- Right wall of the cradle in which a 4000 A drawout circuit breaker rides; indoors, 1,200 a year.
- Positions are y/z: back from the cradle's front, up from its shelf. Inner parts share one plane.
- M6: base and outer foot 89/21.5, 296/21.5; guides 27.5/185.5, 55.5/185.5, 133/185.5, 42/51, 140/51; roller 10/46.5; carriage stop 236/164; key block 74/268.5; earth leaf 177.5/254, its 6 mm stop pin 219/256.
- M5: top beam 77/418, 94/418; hood 139/423, 229/423, 279/374, 281/346; contact housing 327/218, 306/206, 320/187, 297/53.
- Rear housing: seats at y 321, M6 bolts along y, 15.5 outside the plane, z 57 and 275.
- Latch keeper, inside: y 18–62, z 151.6–163.6.
- M8 earth bolt 254/308.5.
- Grip cup 106 × 36 at 190/378.
- A rail's pull crosses the plane at z 77–167: at y 0–3 with the breaker connected, and 46 mm further forward with it racked out, when fingers reach behind the pull.
- A 22 mm shaft turns at 221/33; a fault pushes it forward with 3.5 kN.
- Interlock window: y 64–110, z 202–242. Lifting eye: y 104–145, z 245–288; cradle and breaker weigh 130 kg. A door lock takes 4 mm holes and accessories 4.5 mm ones, placed as in the program.

All inner parts sit on one plane, so the wall is a flat 4 mm sheet of S235, laser-cut and bent only at two ears. At 1,200 a year a press tool for a 432 mm high plate wouldn't pay. S235 also takes the weld of the latch keeper.

The ears turn outward, because the rear housing's bolts lie 15.5 mm outside the plane. Between them the sheet runs on flat to y 340: two of the contact housing's screws lie at y 320 and 327, where a bent ear would leave no metal.

The shaft runs directly in a 22.2 mm hole. In a fault it presses with 3500 / (22 × 4) = 40 MPa, far below the steel's 235.

From z 70 to 176 the front edge is set back 17.5 mm, which clears the connected breaker's pull by 14.5 mm. Fingers reach behind the pull only with the breaker racked out, and then have 14.5 + 46 = 60.5 mm.

The plate is powder-coated, but masked where earth bolt, earth leaf and frame screws sit, since paint would insulate them. The shaft's hole is masked too, since a coat of 0.08 mm on each side would take 0.16 of its 0.2 mm play; its bare rim is greased with the shaft.

The lifting eye takes its hook near y 130, but the centre of mass of cradle and breaker lies near y 240: 31 kg of copper terminals at y 390, and 99 kg at about y 190. Hung from the two walls' eyes alone, the cradle tips back. So it is lifted on four legs from a spreader 550 mm wide, since legs that met above the cradle would chafe on the walls' top edges. The rear two are shackled with 8 mm pins to the ears' 10 mm holes at z 327, where each carries some 370 N. The manual's lifting sketch has to show all four legs, since the two eyes alone invite a lift on two.

The model, in FreeCAD:

```python
"""Right side plate."""

from math import cos, pi, sin, tan
import FreeCAD as App
import Part
from FreeCAD import Vector


def about(middle, size):
    return middle - size / 2, middle + size / 2


PLAY = 0.2
HALF_W, HEIGHT, SIDE_T, SIDE_DEPTH = 264, 432, 4, 290
INNER = HALF_W - SIDE_T
EAR_Y, EAR_X, EAR_HOLE_X = 317, 286.5, 275.5
EAR_SPANS, EAR_BOLT_Z, EAR_HOLE_Z = ((9, 76), (253, 340)), (57, 275), (30.5, 302, 327)
FOOT_SCREWS = [(89, 21.5), (296, 21.5)]
BEAM_SCREWS = [(77, 418), (94, 418)]
HOOD_SCREWS = [(139, 423), (229, 423), (279, 374), (281, 346)]
GRIP_AT = (190, 378)
GRIP_CUP = (106, 36)
EARTH_BOLT, EARTH_LEAF, LEAF_STOP, KEY_SCREW = (254, 308.5), (177.5, 254), (219, 256), (74, 268.5)
HOUSING_SCREWS = [(327, 218), (306, 206), (320, 187), (297, 53)]
ACCESSORY_SLOT = ((64, 386), (64, 400))
ACCESSORY_HOLES = [(66, 284.5), (66, 243), (153, 289), (159, 264), (159, 251), (144, 208), (282, 192),
                   (102.5, 197), (308, 88), (317, 88), (124, 86), (7, 18)]
DOOR_LOCK_HOLES = [(13, 272), (13, 265), (51, 269), (25, 145), (27, 86)]
UPPER_GUIDE_Z = 185.5
UPPER_GUIDE_SCREWS = [(y, UPPER_GUIDE_Z) for y in (27.5, 55.5, 133)]
LOWER_GUIDE_SCREWS = [(42, 51), (140, 51)]
ROLLER_AT = (10, 46.5)
STOP_SLEEVE = (236, 164)
CROSS_SHAFT, CROSS_D = (221, 33), 22
BACK_Y = (340, 350)


def outline(corners):
    """A face on x = 0 through corners (y, z) or (y, z, radius)."""
    points = [Vector(0, c[0], c[1]) for c in corners]
    turns = []
    for i, corner in enumerate(corners):
        point = points[i]
        if len(corner) == 2:
            turns.append([point])
            continue
        radius = corner[2]
        back = (points[i - 1] - point).normalize()
        ahead = (points[(i + 1) % len(points)] - point).normalize()
        half = back.getAngle(ahead) / 2
        middle = (back + ahead).normalize() * (radius / sin(half) - radius)
        reach = radius / tan(half)
        turns.append([point + back * reach, point + middle, point + ahead * reach])
    edges = []
    for before, turn in zip([turns[-1], *turns], turns):
        edges.append(Part.LineSegment(before[-1], turn[0]).toShape())
        if len(turn) == 3:
            edges.append(Part.Arc(*turn).toShape())
    return Part.Face(Part.Wire(edges))


def oblong(u, v, radius):
    return [(u[0], v[0], radius), (u[1], v[0], radius), (u[1], v[1], radius), (u[0], v[1], radius)]


def opening(face):
    """Cutter through the web from a face on x = 0."""
    return face.translated(Vector(-1, 0, 0)).extrude(Vector(SIDE_T + 2, 0, 0))


def holes(d, centres):
    return [Part.makeCylinder(d / 2, SIDE_T + 2, Vector(-1, y, z), Vector(1, 0, 0)) for y, z in centres]


def slot(width, start, end):
    """Slot with round ends, given by its two centres."""
    a, b = Vector(0, *start), Vector(0, *end)
    along = (b - a).normalize() * (width / 2)
    side = Vector(0, -along.z, along.y)
    return opening(Part.Face(Part.Wire([
        Part.LineSegment(a + side, b + side).toShape(),
        Part.Arc(b + side, b + along, b - side).toShape(),
        Part.LineSegment(b - side, a - side).toShape(),
        Part.Arc(a - side, a - along, a + side).toShape()])))


def ear(span):
    """Bent ear from the edge of the web; the inside radius is one thickness."""
    bend, tip, z = EAR_Y - SIDE_T, EAR_X - INNER, span[0]
    inside, outside = SIDE_T, 2 * SIDE_T
    centre = Vector(outside, bend, z)
    diagonal = Vector(cos(3 * pi / 4), sin(3 * pi / 4), 0)
    web_in, web_out = Vector(0, bend, z), Vector(SIDE_T, bend, z)
    front, back = Vector(outside, EAR_Y, z), Vector(outside, EAR_Y + SIDE_T, z)
    tip_front, tip_back = Vector(tip, EAR_Y, z), Vector(tip, EAR_Y + SIDE_T, z)
    section = Part.Wire([
        Part.LineSegment(web_in, web_out).toShape(),
        Part.Arc(web_out, centre + diagonal * inside, front).toShape(),
        Part.LineSegment(front, tip_front).toShape(),
        Part.LineSegment(tip_front, tip_back).toShape(),
        Part.LineSegment(tip_back, back).toShape(),
        Part.Arc(back, centre + diagonal * outside, web_in).toShape()])
    return Part.Face(section).extrude(Vector(0, 0, span[1] - span[0]))


def ear_holes(d, heights):
    return [Part.makeCylinder(d / 2, SIDE_T + 2, Vector(EAR_HOLE_X - INNER, EAR_Y - 1, z), Vector(0, 1, 0))
            for z in heights]


def side_plate():
    """What both side plates have; the inner face lies on x = 0."""
    bend = EAR_Y - SIDE_T
    (low_0, low_1), (high_0, high_1) = EAR_SPANS
    web = outline([
        (0, 0), (305, 0), (305, low_0), (bend, low_0), (bend, low_1), (bend - 4, low_1), (bend - 4, low_1 + 4), (322, low_1 + 4),
        (BACK_Y[0], 96), (BACK_Y[0], 233), (323, high_0 - 4), (bend - 4, high_0 - 4), (bend - 4, high_0), (bend, high_0),
        (bend, high_1), (SIDE_DEPTH, high_1), (SIDE_DEPTH, HEIGHT, 3), (10, HEIGHT), (0, HEIGHT - 10), (0, 176), (17.5, 176, 3),
        (17.5, 70, 3), (0, 70, 3)]).extrude(Vector(SIDE_T, 0, 0))
    plate = web.multiFuse([ear(span) for span in EAR_SPANS]).removeSplitter()

    cutters = ear_holes(6.6, EAR_BOLT_Z)
    cutters += ear_holes(10, EAR_HOLE_Z)  # the top one takes the shackle of a rear lifting leg
    cutters += holes(5.5, BEAM_SCREWS + HOOD_SCREWS + HOUSING_SCREWS)
    cutters += holes(6.6, [*FOOT_SCREWS, *UPPER_GUIDE_SCREWS, *LOWER_GUIDE_SCREWS, ROLLER_AT, STOP_SLEEVE, EARTH_LEAF, KEY_SCREW])
    cutters += holes(9, [EARTH_BOLT, (136, 86)])  # the seats of earth bolt, earth leaf and frame screws are masked from the paint, and so is the shaft's hole
    cutters += holes(4.5, [*ACCESSORY_HOLES, (104, 52)])
    cutters.append(slot(4.5, *ACCESSORY_SLOT))
    cutters += holes(CROSS_D + PLAY, [CROSS_SHAFT])
    cutters += holes(6, [LEAF_STOP])
    cutters.append(slot(5, (LEAF_STOP[0], 265.5), (LEAF_STOP[0], 273)))
    cutters += [slot(10, (207, 64), (223, 69)), slot(10, (62, 55), (72, 68))]
    cutters.append(opening(outline(
        oblong(about(GRIP_AT[0], GRIP_CUP[0] + PLAY), about(GRIP_AT[1], GRIP_CUP[1] + PLAY), 3))))
    cutters.append(opening(outline(
        [(125, 245, 2), (145, 265, 12), (145, 288, 12), (114, 288, 12), (114, 273), (104, 273, 2), (104, 265, 2)])))  # lifting eye
    return plate.cut(cutters)


window = opening(outline(
    [(64, 202, 2), (110, 202, 12), (110, 242, 12), (77, 242, 2), (77, 232), (64, 232, 2)]))  # interlock window
plate = side_plate().cut([window, *holes(4, DOOR_LOCK_HOLES)])

result = plate.removeSplitter()
Part.show(result)
```
